We need a guard for a toothed belt drive at the side of a scrubbing deck. It keeps fingers, grit and spray off the belt.

The drive sits on a flat steel plate, z = 0. Take the lower shaft as the origin; the motor shaft is 97.3 mm above it. The plate ends 32 mm below the lower shaft. The lower pulley with its belt is 59.7 mm across, and the pulleys end at z = 28.5. Around the motor shaft are four screw heads, 8.5 mm across and 5 mm high, on a 54 mm circle. To tension the belt, motor and screws can slide 1.5 mm up or down. The plate has M4 threads at (-33, 129.3), (33, 129.3) and (-44, 66). A door closes 40 mm from the plate.

There is no working load, only knocks when rollers are changed. Water and detergent reach it daily. Each robot has two drives, 3,000 guards a year.

A closed cap with a flat rim fits this drive, and at 3,000 a year a small mould pays. I use dark ABS, which stands the detergent and needs no paint.

Both ends can have the same radius. Below, the belt reaches 29.8 mm from its shaft; above, the motor's screw heads reach 31.3 mm. An inside radius of 32 mm at the plate clears both with the motor in its middle place. The belt's adjustment asks for more: in a round end centred on that place, the upper screw heads touch the wall once the motor sits more than about 0.9 mm up. At the full 1.5 mm they need a radius of 32.3 mm, and the wall leaves 31.9 mm at their height. So the upper round end sits 1.5 mm higher, its centre 98.8 mm above the lower shaft, and the heads keep 0.6 mm at the top of their slide. With a 2 mm wall the outside is 68 × 166 mm. The cap is 32 mm high, which leaves 1.5 mm over the pulleys and 8 mm to the door.

The sides lean in 0.6 mm over their height, about one degree of draft, so the cap leaves the mould in a straight pull.

Three flat ears, as thick as the wall, reach out to the given threads. They lie on the plate with the rim and have 4.5 mm holes. Short straight bridges join them to the cap.

The lower round end sits higher too, its centre 0.8 mm above the lower shaft. Centred on the shaft, its rim misses the plate at the very bottom, as the plate ends just where the inside of the wall begins, and the 0.25 mm of play in the screw holes can open a slit there to grit and spray. Raised, the rim keeps 0.8 − 0.25 = 0.55 mm on the plate with the cap at the bottom of its play. At the top of its play the wall still clears the belt by 32 − 0.8 − 0.6 − 0.25 − 29.85 = 0.5 mm, with its whole lean counted. Both are small, so the drawing holds the lower end's distance from the ears' holes to ± 0.3 mm, and it is measured on the first mouldings.

CAD program (CadQuery, mm):

```python
"""Belt cover."""

import math
import cadquery as cq

CLEAR = {3: 3.4, 4: 4.5, 5: 5.5, 6: 6.6, 8: 9}  # ISO 273 medium clearance holes
BELT_CENTRES = 97.3
BELT_TAKE_UP = 1.5
COVER_EARS, COVER_R, COVER_H, COVER_WALL = [(-33, BELT_CENTRES + 32), (33, BELT_CENTRES + 32), (-44, 66)], 34, 32, 2
COVER_ENDS = (0.8, BELT_CENTRES + BELT_TAKE_UP)  # centres of the round ends: the lower rim lies on the plate, and the upper wall clears the motor's screws


def outline(a, z):
    """The round-ended outline of radius a at height z."""
    low, high = COVER_ENDS
    c = a * math.sqrt(0.5)
    return (
        cq.Workplane("XY", origin=(0, 0, z))
        .moveTo(0, low - a)
        .threePointArc((c, low - c), (a, low))
        .lineTo(a, high)
        .threePointArc((c, high + c), (0, high + a))
        .threePointArc((-c, high + c), (-a, high))
        .lineTo(-a, low)
        .threePointArc((-c, low - c), (0, low - a))
        .close()
        .val()
    )


def belt_cover_body(wall=0.0):
    r = COVER_R - wall
    return cq.Workplane(obj=cq.Solid.makeLoft([outline(r, 0), outline(r - 0.6, COVER_H - wall)], True))


cover = belt_cover_body().union(
    cq.Workplane("XY").pushPoints(COVER_EARS).circle(11 / 2).extrude(COVER_WALL)
)
for u, v in COVER_EARS:
    angle = math.degrees(math.atan2(min(v, BELT_CENTRES) - v, -u))
    cover = cover.union(
        cq.Workplane("XY")
        .box(16, 11, COVER_WALL, centered=(False, True, False))
        .rotate((0, 0, 0), (0, 0, 1), angle)
        .translate((u, v, 0))
    )
cover = cover.cut(belt_cover_body(COVER_WALL))
cover = cover.cut(
    cq.Workplane("XY").pushPoints(COVER_EARS).circle(CLEAR[4] / 2).extrude(COVER_WALL + 1)
)

result = cover
```
